- Three of these hold the two end-dome retaining rings of a small underwater vehicle together, outside its hull.
- Retaining rings: 6 mm thick, with outer faces 220 mm apart. Their 4.5 mm holes lie at 56.5 mm radius from the hull's axis.
- The hull between them is 104 mm across.
- In the water the sea presses the domes home. In air, each rod keeps them seated with about 250 N; hauling the vehicle by its tether adds up to 60 N.
- Users take the rods off with hand tools, often on a wet deck.
- Fresh and sea water, with knocks against walls.
- 900 a year.

The load is small: 310 N on an M4 thread's 8.8 mm² is 35 MPa. Corrosion and rough handling decide the material, so this is 4 mm bright bar in 316, threaded at both ends and passivated. M4 also passes the 4.5 mm holes with room to start it by hand, and leaves 2.5 mm to the hull.

The length is 230 mm. One end stands 4 mm out of its ring for an acorn nut. The other stands 6 mm out, for a 2 mm jam nut and an acorn nut that locks against it. The acorns cover the thread ends, which would otherwise scratch hands and walls.

Each thread is 9 mm long, so it starts 3 to 5 mm inside the ring's hole and the nut always reaches the face. The shank between the threads stays plain, with no thread to collect grit.

The part in CadQuery (millimetres):

```python
"""Tie rod."""

import cadquery as cq

THIN_NUT_H = 2
HULL_END = 95
RING_T = 5
DOME_WALL = 4
DOME_Y = HULL_END + RING_T
KEEPER_Y = DOME_Y + DOME_WALL
KEEPER_T = 6
KEEPER_FACE = KEEPER_Y + KEEPER_T
ROD_D = 4
ROD_IN_NUT = 4
ROD_L = 2 * (KEEPER_FACE + ROD_IN_NUT) + THIN_NUT_H

result = (
    cq.Workplane("XY")
    .circle(ROD_D / 2)
    .extrude(ROD_L)
    .faces("<Z or >Z")
    .edges()
    .chamfer(0.5)
)
```
